A clean bench draws room air in through its top. This part catches coarse dust before the fan. Positions are from the middle of the intake.
- The intake is an opening of 800 x 525 mm, and no air may pass round the part.
- It lies between a perforated cover and a support frame whose faces are 8.8 mm apart.
- Posts cross that space: nine of 4.2 mm diameter at x = -325, 0, 325 and y = -240, 0, 240; four of 7.1 mm at x = ±355, y = ±253.
- Up to 680 m³/h flows downward through it.
- It is lifted off, washed in water and put back every month, by hand.

Monthly washing rules out paper, so this is a pad of washable polyester felt. Averaged over the opening's 800 x 525 mm the air passes at only 0.19 / 0.42 = 0.45 m/s, which keeps the resistance low.

I make it 9 mm thick for a space of 8.8 mm. The cover nips it lightly against the frame's bars, so it cannot flutter or let air slip past its faces, and it needs no frame of its own. An outline equal to the opening would not surely close the edges: a pad cut 1 mm short, or shrunk in the wash, would let air past it. So the outline is 2 mm larger on each side, 804 x 529 mm, and the felt presses on the walls.

The thirteen holes are 6 mm for the thin posts and 9 mm for the thick ones. That is just under 1 mm of play all round: enough to drop the pad on by hand, and little enough to leak hardly any dust. The pad must be dry before it goes back, for a wet one would drip on the electric fan below. The holes nearest an edge keep 7 mm of felt. One steel-rule die cuts outline and holes in a stroke.

The part in OpenSCAD (millimetres):

```openscad
// Prefilter.

$fn = 96;

TUBE = 30;
WIDTH = 860;
DEPTH = 680;
INNER = WIDTH - 2 * TUBE;
SETBACK = 95;
SIDE_D = DEPTH - SETBACK - 2 * TUBE;
GRILLE_SCREWS = [for (x = [-355, 355], y = [-253, 253]) [x, y]];
PAD_SCREWS = [for (x = [-325, 0, 325], y = [-240, 0, 240]) [x, y]];
PAD_PRESS = 2;  // larger than the opening on each side, so that the felt presses on the walls
PAD = [INNER + 2 * PAD_PRESS, SIDE_D + 2 * PAD_PRESS];
PAD_T = 9;

// Round holes, to be cut from a 2D outline.
module holes(d, places) {
    for (p = places)
        translate(p) circle(d = d);
}

// A flat piece on z = 0, with [diameter, places] of holes.
module plate(size, thickness, patterns, radius = 2) {
    linear_extrude(thickness)
        difference() {
            offset(r = radius)
                square([size[0] - 2 * radius, size[1] - 2 * radius], center = true);
            for (p = patterns)
                holes(p[0], p[1]);
        }
}

plate(PAD, PAD_T, [[6, PAD_SCREWS], [9, GRILLE_SCREWS]]);
```
